A servo motor leaves the works with its two small receptacles open. Each needs a transport cap.

1. The receptacle's barrel is 14.6 mm across and stands 5.5 mm above its flange.
2. Four screw heads on the flange, 2.1 mm high, come within 10.2 mm of the barrel's axis.
3. The cap must stay on in transport, keep out dust and drips, and come off with the fingers, without tools.
4. It must not mark the barrel or touch the pins, which end below the barrel's rim.
5. It may stand 5 mm above the barrel.
6. It is thrown away at installation, so it must be very cheap and easy to notice.
7. 16,000 a year.

LDPE is soft enough to stretch over a metal barrel without marking it, costs little and takes a bright colour; this cap is red. It is moulded in one shot.

The bore is 14.3 under the top and opens to about 14.4 at the mouth. On a 14.6 barrel that is light at first and tighter as the cap goes home, and the same draft lets it leave the core.

The top and the skirt are about 1.1 thick, so the cap cools evenly. It is 7.5 high. With its top 2.5 above the barrel, the skirt covers 5 mm of it and ends 0.5 above the flange, inside the ring of screw heads.

A brim of 20.6 stands out 2 mm round the top, well above the screws, and gives the fingers an edge to pull. The mould parts under this brim.

The model, in build123d:

```python
"""Small cap."""

from math import radians, tan
from build123d import *

CORE_DRAFT = 3
SMALL_CAP = (20.6, 7.5, 14.3)
CAP_WALL = 1.1
CAP_DRAFT = 0.6


def slope(height, angle=CORE_DRAFT):
    return height * tan(radians(angle))


def half_section(*points):
    """Half of a round piece's section from (r, z) corners; a third number rounds that corner."""
    with BuildSketch(Plane.XZ) as section:
        with BuildLine():
            Polyline(*[p[:2] for p in points], close=True)
        make_face()
        for r, z, radius in (p for p in points if len(p) == 3):
            fillet(section.vertices().sort_by_distance((r, z, 0))[0], radius)
    return section.sketch


def cap(brim, height, bore):
    """A push-on cap, open downward from its top at z = 0."""
    r, lean = bore / 2, slope(height - CAP_WALL, CAP_DRAFT)
    with BuildPart() as part:
        revolve(half_section((0, 0), (brim / 2 - 0.3, 0), (brim / 2, -0.3), (brim / 2, -CAP_WALL), (r + CAP_WALL + 0.1, -CAP_WALL), (r + CAP_WALL + 0.1 - lean, -height),
                             (r + lean, -height), (r, -CAP_WALL), (0, -CAP_WALL)), Axis.Z)
    return part.part


result = cap(*SMALL_CAP)
```
